- Closes one side of a mower's blade housing against thrown stones.
- Datum: the blade axis, at the deck plate's underside.
- The blades sweep a 620 circle with their edges 96.5 below the datum. The wall must end at least 3 below the edges.
- Each blade swings on a bolt 190 from the axis. When a stone knocks it round, the corner of its raised rear wing, 112.7 along and 55.3 across from the bolt, passes 315.5 from the axis.
- Front and rear of the housing are closed by lips folded down from the deck: inner faces 322 ahead and behind, reaching 192 to each side, inside bend radius 4. This part joins them and the deck without gaps.
- A track runs alongside, its inner edge 360 from the axis.
- Blade tips reach 94 m/s. Wet grass sticks and rusts.
- 600 a year.

The wall follows the blades where they come close and otherwise takes the shortest way to the lips. It is a 3 mm S235 strip, laser-cut and rolled to a 320 inside radius over 60°, with straight tangents to both ends. That leaves 10 mm to the blade tips along the arc and more beyond it. A blade that a stone knocks round comes nearer, but still clears the wall by 320 − 315.5 = 4.5 mm. The outside, at 323, stays 37 from the track.

The ends meet the lips 187 from the centreline, inside their 192. At 100 high, the strip ends 3.5 below the cutting edges.

Both upper end corners are cut off by 5 mm, because the lips' inside bends fill that corner; the weld closes the gap. A 50 g stone at tip speed carries 0.5 × 0.05 × 94² = 220 J, so the 3 mm wall still has to pass a thrown-object test.

The part in CadQuery (millimetres):

```python
"""Skirt. It runs from lip to lip."""

from math import cos, radians, sin, tan
import cadquery as cq

DECK_T = 4
SKIRT_R, SKIRT_T, SKIRT_ANGLE, SKIRT_BELOW = 320, 3, 30, 3.5  # skirts and lips close all round, and end so far under the cutting edges
DECK_BEND_Y = 318
SHOULDER_Z = -12
PULLEY_L = 24
CLUTCH_L = 35
CARRIER_T = 8
BLADE_DROP = 14
BLADE_BUSH_L = 4.5
THRUST_T = 3
HUB_Z = SHOULDER_Z - PULLEY_L
CARRIER_Z = HUB_Z - CLUTCH_L - CARRIER_T
ROOT_Z = CARRIER_Z - THRUST_T - BLADE_BUSH_L
BLADE_Z = ROOT_Z - BLADE_DROP
DECK_DEEP = SKIRT_BELOW - BLADE_Z
DECK_HALF = DECK_BEND_Y + 2 * DECK_T

c, s = cos(radians(SKIRT_ANGLE)), sin(radians(SKIRT_ANGLE))
outer = SKIRT_R + SKIRT_T
tip, lip = outer / c, DECK_HALF - DECK_T
end = tip - lip * tan(radians(SKIRT_ANGLE))
inner_end, inner_lip = end - SKIRT_T * c, lip - SKIRT_T * s

skirt = (
    cq.Workplane("XY")
    .moveTo(end, -lip)
    .lineTo(outer * c, -outer * s)
    .threePointArc((outer, 0), (outer * c, outer * s))
    .lineTo(end, lip)
    .lineTo(inner_end, inner_lip)
    .lineTo(SKIRT_R * c, SKIRT_R * s)
    .threePointArc((SKIRT_R, 0), (SKIRT_R * c, -SKIRT_R * s))
    .lineTo(inner_end, -inner_lip)
    .close()
    .extrude(DECK_T - DECK_DEEP)
    .faces(">Z")
    .edges("<Y or >Y")
    .chamfer(DECK_T + 1)  # clears the lips' bends; the weld fills it
)

result = skirt
```
